A hollow robot joint needs a lining that keeps the harness off the spinning motor shaft. The same part brings the output's angle back to an encoder at the far end.

Positions run from the output flange's mounting face:
- −8 to 7 mm: seat in the flange, 30.02 mm bore; this end doesn't turn relative to the output.
- −8 to 9 mm: a plastic bush, 27.6 mm outside and 25.6 mm inside, is bonded in the part's bore; its rounded mouth leads the cables in.
- 40 to 44 mm: a rubber shaft seal for 30 mm, spinning round the part at up to 1,780 rpm.
- 168 to 172 mm: a ball bearing, 30 mm bore, in the motor shaft's end.
- 173 to 177 mm: seat of the encoder ring, 30.02 mm bore; at 177 mm its collar stops on the part's end.
- Along most of its length, the motor shaft's bore is 31 mm.

Cables and their plugs are threaded through, so the bore should be as wide as possible, and at least 26 mm. The only load is seal drag. 120 a year.

Seal, bearing, flange and encoder ring all want 30 mm, so one plain outside diameter serves them, ground in a single pass to 29.98 mm from end to end. That leaves half a millimetre to the spinning shaft.

The bore is 27.8 mm, a wall of 1.09 mm. The load would allow plastic or aluminium, but the seal's lip rubs at π × 0.03 × 1,780/60 = 2.8 m/s and would groove either. Heat-treated 42CrMo4 gives a hard track and keeps so thin a wall stiff between flange and bearing.

It starts as drawn tube and is sawn to 185 mm. The outside tapers by 0.15 mm a side over the last millimetre at each end, so that it enters seal and bearing without cutting or catching. There is no shoulder or groove: the flange stops one end, and the encoder ring stops on the other.

Both edges of the bore have a 0.3 mm chamfer, which also takes off the saw's burr. At the encoder's end a sharp edge can cut the cables as they are threaded through; at the flange's end it catches the bush, which has only 0.1 mm of room a side. Each end keeps a flat of 1.09 − 0.15 − 0.3 = 0.64 mm, on which the flange and the encoder ring stop.

The bush leaves cables and plugs 25.6 mm, which misses the 26 mm asked for. Its designer is asked to bring its wall down from 1 mm to 0.7 mm: 27.6 − 2 × 0.7 = 26.2 mm. Its outside stays at 27.6 mm, so the tube's bore suits it unchanged.

CAD program (FreeCAD, mm):

```python
"""Output tube 40. Lines the cable bore, and brings the output's angle back to the encoder. It is bonded in the output flange, and its far end runs in a bearing of the encoder hub."""

import FreeCAD as App
import Part
from FreeCAD import Vector

REGISTER_PLAY = 0.02  # on the diameter of the fits that centre the motor and the encoder rings

tube = (30, 27.8)  # output tube: outside, bore


def output_tube_skin(z0, z1):
    """(r, z) of the ground face, with a lead-in at each end."""
    r = (tube[0] - REGISTER_PLAY) / 2
    return [(r - 0.15, z0), (r, z0 + 1), (r, z1 - 1), (r - 0.15, z1)]


bore, (z0, z1) = tube[1] / 2, (-8, 177)

# the bore's edges are broken, for the cables and the bush
points = [(bore, z0 + 0.3), (bore + 0.3, z0), *output_tube_skin(z0, z1), (bore + 0.3, z1), (bore, z1 - 0.3)]
half_section = Part.Face(Part.makePolygon([Vector(r, 0, z) for r, z in points + points[:1]]))

result = half_section.revolve(Vector(0, 0, 0), Vector(0, 0, 1), 360)
Part.show(result)
```
